A motor breaker stays closed because the nose of a sprung lever is caught under a roller on its latch. I need that roller, 20,000 a year.

The nose is hardened steel, 3 mm wide, and presses with 71 N. It reaches only 0.5 mm past the roller's axis, and a sideways push of about 5 N at the roller must be enough to free it, also after years without a trip.

The roller turns on a fixed, hardened 2 mm pin between two cheeks 10 mm apart. When the handle is off, the lever is held back so that its nose lies 4.3 mm from the pin's axis. The roller must then clear it by 0.4 mm, so that the latch can swing in.

The gap with the handle off fixes the radius at 4.3 − 0.4 = 3.9 mm, so the roller is 7.8 mm in diameter. That also suits the light release. Friction on the pin acts at a radius of 1 mm and is felt at 3.9 mm, so only about a quarter of it resists the latch.

The nose touches along a 3 mm line. The pressure there is 0.418 × √(71 × 210,000 / (3 × 3.9)) = 470 MPa, and a dent would hold the latch back. The roller is therefore bearing steel 100Cr6, hardened through and ground round.

It is 9.5 mm long, which leaves 0.25 mm at each cheek, and its 2.1 mm bore turns freely on the pin.

The blank is sawn from 8 mm bar and drilled in a jig, so grinding takes off only 0.1 mm a side. Blackening finishes it.

The model, in CadQuery:

```python
"""Latch roller."""

import cadquery as cq

LINK_PLAY = 0.1
ROLLER_D = 7.8
ROLLER_L = 9.5
ROLLER_PIN = 2

result = (
    cq.Workplane("XY")
    .workplane(offset=-ROLLER_L / 2)
    .circle(ROLLER_D / 2)
    .circle((ROLLER_PIN + LINK_PLAY) / 2)
    .extrude(ROLLER_L)
)
```
